- Ties the upper and lower tubes in the side of a machine bed, so that they bend as one frame.
- Lower tube: 150 mm wide, top at 195 mm above the floor. Upper tube: 200 mm wide, underside at 470. Their outer faces are flush, and covers hang outside them, so nothing may stand out past that face.
- Five posts a side, 650 mm apart along the bed.
- Forces, on estimated masses: up to 7 kN of shear along the bed between the post's two ends, and 1.5 kN down as a gantry passes.
- 2000 needed a year.

This post works mainly in bending. With both ends held, 7 kN of shear over a length of 275 mm gives 7000 x 137.5 = 0.96 kN m at each end.

A 150 x 100 x 6 box tube stands with its 100 mm side along the bed. Its section modulus that way, with its rounded corners, is 89,000 mm³, so the stress is about 11 MPa. The 150 mm side matches the lower tube's width and keeps the outer faces flush.

S235 tube is sawn square at both ends, welded and painted with the bed. There are no holes or end plates, which keeps 2000 pieces a year to two cuts each.

The model, in CadQuery:

```python
"""Post. It lies along x here, with its middle on the origin; in the bed x stands upright, and z, across the 100 mm side, runs along the bed."""

import cadquery as cq

FRAME_TOP = 670
SIDE_TUBE = (200, 200, 8)
LOW_TUBE = (150, 100, 6)
LOW_Z = 95

section = LOW_TUBE
length = FRAME_TOP - SIDE_TUBE[1] - LOW_Z - LOW_TUBE[1]

w, h, wall = section
bore = cq.Workplane("XY").box(length, w - 2 * wall, h - 2 * wall).edges("|X").fillet(wall)
result = cq.Workplane("XY").box(length, w, h).edges("|X").fillet(2 * wall).cut(bore)
```
